This is the tip of a swimming robot fish, the first thing to touch the pool wall. It should part the water smoothly, and we want to see through it whether air is trapped inside. It is full of water, with no pressure difference.

Measure from its rear rim. The rim sits in a round recess 92.2 mm across and 1.5 mm deep in the hull's front cap. Two vent holes in that cap reach out to 41.5 mm from the axis and must stay open to the inside. A steel inlet pipe, 14 mm outside, comes forward along the axis and ends 84.5 mm ahead of the rim. It is pushed in from behind without sight of the end, must draw water from ahead, and must never take the bump itself. One piece, fresh water.

Seeing inside calls for a clear material, and a single round piece calls for a lathe: acrylic rod, turned, hollowed and polished.

The rim is 92 mm outside with a 3 mm wall. That leaves an inner radius of 43 mm, so the vents at 41.5 mm stay open. A straight 1.5 mm land fills the recess, and from there an arc of about 136 mm radius runs on without a kink to a blunt, rounded tip.

The nose is 88 mm long, so its tip stands 3.5 mm ahead of the pipe and meets the wall first. The hollow ends 72 mm from the rim and leaves 16 mm of solid acrylic where the bump lands. A 15.5 mm hole through this tip gives the pipe 0.75 mm all round, and a 20 mm funnel on the inside guides it in.

The part in FreeCAD (millimetres):

```python
"""Nose cone."""

import math
import FreeCAD as App
import Part
from FreeCAD import Vector

NOSE_D, NOSE_L, NOSE_TIP, NOSE_ROUND, NOSE_WALL, NOSE_ROOM, NOSE_SEAT = 92, 88, 30, 10, 3, 72, 1.5
NOSE_FUNNEL = 20
PIPE_HOLE = 15.5


def rim(part, d, z):
    """The circular edge of that diameter at that height."""
    return [e for e in part.Edges if isinstance(e.Curve, Part.Circle) and abs(e.Curve.Radius - d / 2) < 1e-4 and abs(e.Curve.Center.z - z) < 1e-4 and abs(e.Curve.Axis.z) > 0.99]


def ogive_arc(start, end, r):
    """An arc about the ogive's centre, from start to end."""
    centre = Vector(NOSE_D / 2 - OGIVE_R, 0, NOSE_SEAT)
    middle = centre + ((start + end) * 0.5 - centre).normalize() * r
    return Part.Arc(start, middle, end).toShape()


OGIVE_R = (((NOSE_D - NOSE_TIP) / 2) ** 2 + (NOSE_L - NOSE_SEAT) ** 2) / (NOSE_D - NOSE_TIP)
NOSE_ROOM_R = NOSE_D / 2 - OGIVE_R + math.sqrt((OGIVE_R - NOSE_WALL) ** 2 - (NOSE_ROOM - NOSE_SEAT) ** 2)

outer, inner = NOSE_D / 2, NOSE_D / 2 - NOSE_WALL
base = [Vector(inner, 0, NOSE_SEAT), Vector(inner, 0, 0), Vector(outer, 0, 0), Vector(outer, 0, NOSE_SEAT)]
tip = [Vector(NOSE_TIP / 2, 0, NOSE_L), Vector(0, 0, NOSE_L), Vector(0, 0, NOSE_ROOM), Vector(NOSE_ROOM_R, 0, NOSE_ROOM)]
profile = Part.Wire(
    Part.makePolygon(base).Edges
    + [ogive_arc(base[-1], tip[0], OGIVE_R)]
    + Part.makePolygon(tip).Edges
    + [ogive_arc(tip[-1], base[0], OGIVE_R - NOSE_WALL)]
)
nose = Part.Face(profile).revolve(Vector(0, 0, 0), Vector(0, 0, 1), 360)
nose = nose.makeFillet(NOSE_ROUND, rim(nose, NOSE_TIP, NOSE_L))

room_top = Vector(0, 0, NOSE_ROOM)
nose = nose.cut(Part.makeCylinder(PIPE_HOLE / 2, NOSE_L - NOSE_ROOM, room_top))
nose = nose.cut(Part.makeCone(NOSE_FUNNEL / 2, PIPE_HOLE / 2, (NOSE_FUNNEL - PIPE_HOLE) / 2, room_top))  # leads the pipe in

result = nose
Part.show(result)
```
